Close the left end of a robot's sheet-metal front shell, where hands and trolleys knock against it. Take the left side face, the seam with the side cover and the bench as datums. The front panel is 1.5 mm sheet, bent to an inside radius of 1.5 mm. Its outer face leaves the deck's top 26 mm ahead of the seam, 164 mm up, and slopes down at 33° from upright to an upright nose 90 mm ahead of the seam. The nose stops 25 mm short of the side face. The shell's lower edge is 34 mm up. The joint to the panel must be permanent and look continuous; the joint at the seam must come apart. The yearly need is 300.

The nose ends 25 mm short of the side, so a quarter round of 25 mm outside radius joins the two faces and leaves no sharp corner for a trolley to catch.

I cut the blank from 1.52 mm DC01 by laser and roll the round at its front edge. DC01 forms easily and welds to the front panel; the weld is ground flush and the shell coated as one. The same thickness as the panel suits that weld.

The flat part stops 0.3 mm before the seam, so the shell can be taken off. The upper edge follows the underside of the panel, level at first and then down the slope. A 2 mm radius where the two meet clears the inside of the panel's bend.

The part in FreeCAD (millimetres):

```python
"""Left cheek, mirrored from the right one.

x = 0 is the robot's middle, so the left side face lies at x = -400. y = 0 is the seam, with the nose toward -y, and z = 0 is the bench.
"""

import FreeCAD as App
import Part
from FreeCAD import Vector
from math import pi, radians, sin, tan

SHEET = 1.52
HALF = 400
DECK_Z = 164
UNDER_DECK = DECK_Z - SHEET
FLOOR_Z = 34
NOSE_TOP_Y, NOSE_Y, NOSE_LEAN, NOSE_R = -26, -90, 33, 25
X, Y, Z = Vector(1, 0, 0), Vector(0, 1, 0), Vector(0, 0, 1)


def slope_z(y):
    """Height of the underside of the sloping nose sheet at y."""
    lean = radians(NOSE_LEAN)
    return DECK_Z + (y - NOSE_TOP_Y) / tan(lean) - SHEET / sin(lean)


def make_side(bend_y):
    """The flat side, from the seam to the start of the nose bend."""
    x = HALF - SHEET
    top_y = NOSE_TOP_Y + (UNDER_DECK - slope_z(NOSE_TOP_Y)) * tan(radians(NOSE_LEAN))
    points = [
        Vector(x, -0.3, FLOOR_Z),
        Vector(x, -0.3, UNDER_DECK),
        Vector(x, top_y, UNDER_DECK),
        Vector(x, bend_y, slope_z(bend_y)),
        Vector(x, bend_y, FLOOR_Z),
    ]
    side = Part.Face(Part.makePolygon(points + points[:1])).extrude(X * SHEET)
    corner = Vector(HALF - SHEET / 2, top_y, UNDER_DECK)
    return side.makeFillet(2, [e for e in side.Edges if e.CenterOfMass.distanceToPoint(corner) < 0.01])


def make_nose(centre):
    """The quarter-round bend, its top edge square to the sheet all the way round."""
    height = UNDER_DECK - FLOOR_Z
    nose = Part.makeCylinder(NOSE_R, height, centre, Z, 90)
    nose = nose.cut(Part.makeCylinder(NOSE_R - SHEET, height, centre, Z))
    nose.rotate(centre, Z, -90)

    middle = Vector(centre.x, centre.y, slope_z(centre.y))
    rims = []
    for r in (NOSE_R - 5, NOSE_R + 5):
        front = Vector(centre.x, centre.y - r, slope_z(NOSE_Y))
        ellipse = Part.Ellipse(front, middle + X * r, middle)
        rims.append(ellipse.toShape(-0.1, pi / 2 + 0.1))
    above = Part.makeRuledSurface(rims[0], rims[1]).extrude(Z * DECK_Z)
    return nose.cut(above)


def make_right_cheek():
    centre = Vector(HALF - NOSE_R, NOSE_Y + NOSE_R, FLOOR_Z)
    return make_side(centre.y).fuse(make_nose(centre)).removeSplitter()


result = make_right_cheek().mirror(Vector(0, 0, 0), X)
Part.show(result)
```
